- Job: base of an underwater claw. It carries two jaw pivots and bolts to an arm.
- Datum: arm flange at z = 0, rod on the z axis, jaws opening along x; mm.
- Flange: 43 across; spigot 24 x 2.5, bored 19; four M4 screws entering 7, on a 36 circle, 27° either side of x; 4 mm dowel entering 5, on y, 33 circle. Must also fit half a turn round.
- Pivots: along y at x = ±34, z = 10.5. Jaw roots are 8.2 wide over their bushes and sweep down to z = 2.1; from x = 25 inward their undersides curve up, on a 25 mm radius, to a 48° slope.
- Pivot screws: shoulder 5.99 x 14, M4 end 7 long, head 6.5 x 3.5, to lie sunk.
- Crosshead: 53 x 28, never below z = 12; its 18 mm boss reaches z = 0.5, with a 4 mm root radius.
- Load per pivot: 1.8 kN towards the flange with up to 1.9 kN inward, or 1.8 kN away with 0.9 kN inward.
- Sea water; 150 a year.

The yoke must hold two pivots 68 mm apart on a 43 mm flange and leave the crosshead room between them. One piece of 6061-T6, milled from 30 mm plate and hard anodised, does this without joints that trap salt. Threads and round seats are masked, as the coat would close them; jointing paste keeps the sea water out of the bare seats.

The 28 mm bar is slotted 8.4 mm wide, which gives the roots 0.2 mm of end play as machined, and about 0.12 mm once yoke and jaws are anodised. The slot floors lie at 1.6 mm, 0.5 mm under the roots, and rise inward to clear the spigot's seat. The saddle is 1 mm below the crosshead and the ears 0.5 mm from its ends. A 19 mm hole passes the boss; its 3 mm countersink takes the root radius.

Each pivot screw's shoulder seats 2.5 mm inside the far cheek, so tightening cannot squeeze the slot. Its head lies in a counterbore 7.2 mm deep, which leaves only about 0.9 mm of wall at the rounded end. The mounting threads are blind, 7.5 mm deep. Two dowel holes allow both positions.

CAD program (FreeCAD, mm):

```python
"""Yoke."""

from math import cos, radians, sin, sqrt, tan
import FreeCAD as App
import Part
from FreeCAD import Vector

PIVOT_X, PIVOT_Z = 34, 10.5
LEAD_IN = 0.4
SCREW_CHAMFER = 0.3
ROOT_T = 6.2
YOKE_R, YOKE_W = 41, 28
COLLAR_D, COLLAR_H = 43, 11
EAR_X, EAR_H, EAR_R = 27, 20.5, 2  # inner face, height and inner radii of the ears
EAR_LEAN, EAR_TOP_R, EAR_FOOT_R = 10, 2.5, 1.5
CHEEK_SLOT_FLOOR, CHEEK_SLOT_R = 1.6, 31.5  # floor and run-out of the slots for the jaws
ROD_WAY_D, ROD_WAY_SINK = 19, 3  # the crosshead's boss passes it without touching, and the boss's root lies in the countersink
NOSE_D, NOSE_DEPTH = 24, 3  # H8 seat for the spigot
MOUNT_PCD, MOUNT_ANGLE = 36, 27  # a screw on each side of each slot, as near the pivots as may be: the pivots' pull away from the flange bends the collar
MOUNT_THREAD_D, MOUNT_PITCH, MOUNT_THREAD_L, MOUNT_DRILL_L = 4, 0.7, 7.5, 9  # ISO M4, blind, for the arm's socket screws
DOWEL_PCD, DOWEL_D, DOWEL_DEPTH = 33, 4, 6  # H7 for an ISO 2338 pin; two holes, half a turn apart
BUSH_BORE = 6
FLANGE_T = 1
END_PLAY = 0.2
CHEEK_GAP = ROOT_T + 2 * FLANGE_T + END_PLAY
COUNTERBORE_D = 6.8
COUNTERBORE_DEPTH, COUNTERBORE_CONE = 7.2, 118  # the cone leads the screw in; its head stays clear of it
PIVOT_SEAT_Y = CHEEK_GAP / 2 + 2.5  # the shoulder enters the far cheek, and takes the shear off the neck
PIVOT_THREAD_D = 4
FLANK_R = 2.5
FAR = 200


def way(angle):
    """Unit vector in the XY plane, so many degrees from the x axis."""
    return Vector(cos(radians(angle)), sin(radians(angle)), 0)


MOUNT_HOLES = [way(end + side * MOUNT_ANGLE) * (MOUNT_PCD / 2) for end in (0, 180) for side in (-1, 1)]
DOWEL_HOLES = [way(side * 90) * (DOWEL_PCD / 2) for side in (1, -1)]


def rounded_polygon(corners):
    """Face of a polygon, each corner given as a point and its radius."""
    arcs = []
    starts, ends = [], []
    count = len(corners)
    for i, (point, radius) in enumerate(corners):
        if not radius:
            starts.append(point)
            ends.append(point)
            arcs.append(None)
            continue
        back = (corners[i - 1][0] - point).normalize()
        ahead = (corners[(i + 1) % count][0] - point).normalize()
        half = back.getAngle(ahead) / 2
        start = point + back * (radius / tan(half))
        end = point + ahead * (radius / tan(half))
        middle = point + (back + ahead).normalize() * (radius / sin(half) - radius)
        starts.append(start)
        ends.append(end)
        arcs.append(Part.Arc(start, middle, end).toShape())
    edges = []
    for i in range(count):
        if arcs[i]:
            edges.append(arcs[i])
        edges.append(Part.makeLine(ends[i], starts[(i + 1) % count]))
    return Part.Face(Part.Wire(edges))


def extrude_both(face, reach):
    """Extrude a face by the vector each way."""
    return face.translated(reach * -1).extrude(reach * 2)


def ear_section():
    """Half the section of the round that the yoke's ends lie on."""
    top_r = YOKE_R - (EAR_H - PIVOT_Z) * tan(radians(EAR_LEAN))
    return rounded_polygon([
        (Vector(0, 0, 0), 0),
        (Vector(0, YOKE_R, 0), EAR_FOOT_R),
        (Vector(0, YOKE_R, PIVOT_Z), YOKE_R),
        (Vector(0, top_r, EAR_H), EAR_TOP_R),
        (Vector(0, 0, EAR_H), 0),
    ])


def yoke_plan():
    """Bar and collar, before the ends are rounded."""
    collar_r = COLLAR_D / 2
    y = YOKE_W / 2
    x = sqrt((collar_r + FLANK_R) ** 2 - (y + FLANK_R) ** 2)
    center = Vector(x, y + FLANK_R, 0)  # of the cutter's radius
    inward = center * (-1 / center.Length)
    on_bar = Vector(x, y, 0)
    on_arc = center + (inward + Vector(0, -1, 0)).normalize() * FLANK_R
    on_collar = center + inward * FLANK_R

    def across(p):
        return Vector(-p.x, p.y, p.z)

    side = [
        Part.makeLine(Vector(FAR / 2, y, 0), on_bar),
        Part.Arc(on_bar, on_arc, on_collar).toShape(),
        Part.Arc(on_collar, Vector(0, collar_r, 0), across(on_collar)).toShape(),
        Part.Arc(across(on_collar), across(on_arc), across(on_bar)).toShape(),
        Part.makeLine(across(on_bar), Vector(-FAR / 2, y, 0)),
    ]
    other_side = [e.rotated(Vector(0, 0, 0), Vector(0, 0, 1), 180) for e in side]
    left = Part.makeLine(Vector(-FAR / 2, y, 0), Vector(-FAR / 2, -y, 0))
    right = Part.makeLine(Vector(FAR / 2, -y, 0), Vector(FAR / 2, y, 0))
    return Part.Face(Part.Wire(side + [left] + other_side + [right]))


def cheek_slot():
    """Its floor is flat under the ear, and rises toward the middle to clear the seat for the arm's spigot."""
    top = CHEEK_SLOT_FLOOR + CHEEK_SLOT_R
    run_out = CHEEK_SLOT_R * sin(radians(45))
    floor_start = Vector(EAR_X, 0, CHEEK_SLOT_FLOOR)
    floor_end = Vector(EAR_X + YOKE_R, 0, CHEEK_SLOT_FLOOR)
    outer_top = Vector(EAR_X + YOKE_R, 0, top)
    inner_top = Vector(EAR_X - CHEEK_SLOT_R, 0, top)
    return Part.Face(Part.Wire([
        Part.makeLine(floor_start, floor_end),
        Part.makeLine(floor_end, outer_top),
        Part.makeLine(outer_top, inner_top),
        Part.Arc(inner_top, Vector(EAR_X - run_out, 0, top - run_out), floor_start).toShape(),
    ]))


def fork_lead_in(gap, top):
    """Section of the chamfers along the mouth of a slot."""
    return Part.Face(Part.makePolygon([
        Vector(0, -gap / 2, top - LEAD_IN),
        Vector(0, gap / 2, top - LEAD_IN),
        Vector(0, gap / 2 + LEAD_IN, top),
        Vector(0, -gap / 2 - LEAD_IN, top),
        Vector(0, -gap / 2, top - LEAD_IN),
    ]))


def hole(at, inward, steps):
    """Round hole from its mouth inward, its outline given as radii and depths."""
    points = [Vector(0, 0, 0)] + [Vector(r, 0, depth) for r, depth in steps]
    points += [Vector(0, 0, steps[-1][1]), Vector(0, 0, 0)]
    solid = Part.Face(Part.makePolygon(points)).revolve(Vector(0, 0, 0), Vector(0, 0, 1), 360)
    solid.Placement = App.Placement(at, App.Rotation(Vector(0, 0, 1), inward))
    return solid


def sunk_hole(at, inward, radius, sink, depth):
    """Hole with a countersink of 90 degrees."""
    return hole(at, inward, [(radius + sink, 0), (radius, sink), (radius, depth)])


UP, DOWN = Vector(0, 0, 1), Vector(0, 0, -1)

yoke = ear_section().revolve(Vector(0, 0, 0), UP, 360)
yoke = yoke.common(extrude_both(yoke_plan(), Vector(0, 0, FAR)))

saddle = rounded_polygon([  # room for the crosshead between the ears
    (Vector(-EAR_X, 0, COLLAR_H), EAR_R),
    (Vector(EAR_X, 0, COLLAR_H), EAR_R),
    (Vector(EAR_X, 0, EAR_H), EAR_R),
    (Vector(FAR, 0, EAR_H), 0),
    (Vector(FAR, 0, FAR), 0),
    (Vector(-FAR, 0, FAR), 0),
    (Vector(-FAR, 0, EAR_H), 0),
    (Vector(-EAR_X, 0, EAR_H), EAR_R),
])
yoke = yoke.cut(extrude_both(saddle, Vector(0, COLLAR_D, 0)))

slot = extrude_both(cheek_slot(), Vector(0, CHEEK_GAP / 2, 0))
yoke = yoke.cut(slot)
yoke = yoke.cut(slot.mirror(Vector(0, 0, 0), Vector(1, 0, 0)))
yoke = yoke.cut(extrude_both(fork_lead_in(CHEEK_GAP, EAR_H), Vector(YOKE_R, 0, 0)))

yoke = yoke.cut(sunk_hole(Vector(0, 0, 0), UP, NOSE_D / 2, LEAD_IN, NOSE_DEPTH))
yoke = yoke.cut(sunk_hole(Vector(0, 0, COLLAR_H), DOWN, ROD_WAY_D / 2, ROD_WAY_SINK, COLLAR_H))

cone_depth = (COUNTERBORE_D - BUSH_BORE) / 2 / tan(radians(COUNTERBORE_CONE / 2))
for side in (1, -1):  # the pivot screws go in from opposite faces
    yoke = yoke.cut(hole(Vector(side * PIVOT_X, -side * YOKE_W / 2, PIVOT_Z), Vector(0, side, 0), [
        (COUNTERBORE_D / 2, 0),
        (COUNTERBORE_D / 2, COUNTERBORE_DEPTH),
        (BUSH_BORE / 2, COUNTERBORE_DEPTH + cone_depth),
        (BUSH_BORE / 2, YOKE_W / 2 + PIVOT_SEAT_Y),  # H7
        (PIVOT_THREAD_D / 2, YOKE_W / 2 + PIVOT_SEAT_Y),
        (PIVOT_THREAD_D / 2, YOKE_W),
    ]))

for at in MOUNT_HOLES:
    yoke = yoke.cut(hole(at, UP, [
        (MOUNT_THREAD_D / 2 + SCREW_CHAMFER, 0),
        (MOUNT_THREAD_D / 2, SCREW_CHAMFER),
        (MOUNT_THREAD_D / 2, MOUNT_THREAD_L),
        ((MOUNT_THREAD_D - MOUNT_PITCH) / 2, MOUNT_THREAD_L),
        ((MOUNT_THREAD_D - MOUNT_PITCH) / 2, MOUNT_DRILL_L),
    ]))
for at in DOWEL_HOLES:
    yoke = yoke.cut(sunk_hole(at, UP, DOWEL_D / 2, SCREW_CHAMFER, DOWEL_DEPTH))

result = yoke
Part.show(result)
```
